A flat parallelogram moves the pen of a desk plotter. This link passes the crank's motion to the forearm and stays parallel to the main arm, in the same plane.
- Its two pins are 50 mm apart. Each is a 4.95 mm journal between greased nylon washers 11 mm across, which leave 3 mm for the link. A curved spring washer presses the lower one up with 5.5 N, and yields another 0.35 mm before it lies flat.
- The crank is 33 mm long, and its servo stalls at 150 N mm.
- At the tightest fold the crank is at 160 degrees to the main arm, and the pin line is 11.3 mm from the main arm's axis. The main arm's root then reaches 7.25 mm toward this link, between the pins. Near the second pin the main arm reaches only 2.5 mm.
- It must turn freely in damp rooms.
- Ten are needed a year.

At the tightest fold only 4 mm is left between the pin line and the main arm's root. A bar as wide as the washers, 5.5 mm to each side, would hit it. So the bar is 6.5 mm wide and set to the outer side: its inner edge lies 1 mm from the pin line and clears the root by 3 mm. The round ends keep the full 11 mm to back the washers.

The stalled crank pushes along the link with 150 / (33 × sin 160°) = 13 N. The bar's middle is 2.25 mm off the pin line, so it bends as well as being squeezed, yet the stress stays near 2 MPa. Faced MDF of 3 mm carries that and fits between the washers. In damp air it can thicken by about 5%, or 0.15 mm; the spring washer yields that with 0.2 mm to spare, so the link does not jam.

It is routed, with both bores drilled in the same set-up to hold the 50 mm, then reamed to 5 mm. Inside corners have a 2 mm radius for the cutter.

The model, in build123d:

```python
"""Coupler."""

from build123d import *

sheet = 3  # white-faced MDF
blend = 2  # inside corners of the routed pieces
lead_in = 0.3  # chamfer at the mouths of holes
arm_length = 50
coupler_width, coupler_end_d = 6.5, 11
link_bore = 5
BAR = (Align.MIN, Align.MAX)


def on_sides(vertices, *sides):
    """The vertices where the sides of a bar, at these y, run into its bosses."""
    return vertices.filter_by(lambda v: any(abs(v.Y - y) < 1e-6 for y in sides))


def with_lead_in(d):
    """The sizes of a countersunk hole whose mouth is broken by the lead-in."""
    return {"radius": d / 2, "counter_sink_radius": d / 2 + lead_in, "counter_sink_angle": 90}


outer, pivots = coupler_end_d / 2, [(0, 0), (arm_length, 0)]
with BuildPart() as coupler:
    with BuildSketch() as outline:
        with Locations((0, outer)):
            Rectangle(arm_length, coupler_width, align=BAR)
        with Locations(*pivots):
            Circle(coupler_end_d / 2)
        fillet(on_sides(outline.vertices(), outer - coupler_width), blend)
    extrude(amount=sheet)
    with Locations((0, 0, sheet)), Locations(*pivots):
        CounterSinkHole(**with_lead_in(link_bore))

result = coupler.part
```
